- Upper half of a clamp that pinches a ball and so holds a microscope head at any tilt.
- Datum: ball centre, z up.
- Ball: steel, 44 mm. A 12 mm stem leaves it sideways at the equator and must be able to tip 15 degrees.
- Above: the flat end of a 20 mm square bar at z = 31.5, with two 3 mm pins standing 5 mm out of it at (6, 6) and (-6, -6). The cup must not turn on the bar.
- An M6 rod on the axis pulls ball and cups together with about 2.6 kN when the lever is tight.
- The joint must hold 7 Nm in any direction. A matching cup below shares the work.
- 2,000 a year. Dry, with metal dust.

Friction at a large radius holds best, so the cup bears only near its rim. A 30 mm relief clears the ball's crown, which leaves a spherical band from 30 to about 36 mm across. There 2.6 kN along the axis becomes about 4 kN square to the ball. At a friction of 0.15 that holds some 10 Nm in this cup alone, against the 7 Nm asked. The pressure is about 8 MPa, so 6061 aluminium will do.

The rim stops 12.5 mm above the ball's centre. With the stem tipped 15 degrees its top edge reaches 20 tan 15 + 6 / cos 15 = 11.6 mm at the cup's outside, and it just clears.

The cup is turned from 40 mm bar, 19 mm high, with a 6.4 mm hole for the rod, and anodised. Two 3.1 mm holes, 5.5 mm deep, take the pins without bottoming and stop the cup from turning.

The model, in OpenSCAD:

```openscad
// Keyed cup.

$fn = 96;

SIDES = [-1, 1];  // near, far
BOLT_HOLE = 6.4;
CUP_PINS = [for (s = SIDES) [6 * s, 6 * s]];  // key the upper cup to the bar
BALL_R = 22;
CUP_D = 40;
CUP_H = 19;
CUP_EDGE = 12.5;
CUP_CHAMFER = 1;
CUP_RELIEF = 30;
PIN_D = 3.1;
PIN_DEPTH = 5.5;

CUP_TOP = CUP_EDGE + CUP_H;
eps = 0.01;

module cup_blank() {
    rotate_extrude()
        polygon([
            [0, CUP_EDGE],
            [CUP_D / 2, CUP_EDGE],
            [CUP_D / 2, CUP_TOP - CUP_CHAMFER],
            [CUP_D / 2 - CUP_CHAMFER, CUP_TOP],
            [0, CUP_TOP]
        ]);
}

module cup() {
    difference() {
        cup_blank();
        sphere(r = BALL_R);
        cylinder(d = CUP_RELIEF, h = BALL_R + 1);
        cylinder(d = BOLT_HOLE, h = CUP_TOP + eps);
    }
}

difference() {
    cup();
    for (p = CUP_PINS)
        translate([p[0], p[1], CUP_TOP - PIN_DEPTH])
            cylinder(d = PIN_D, h = PIN_DEPTH + eps);
}
```
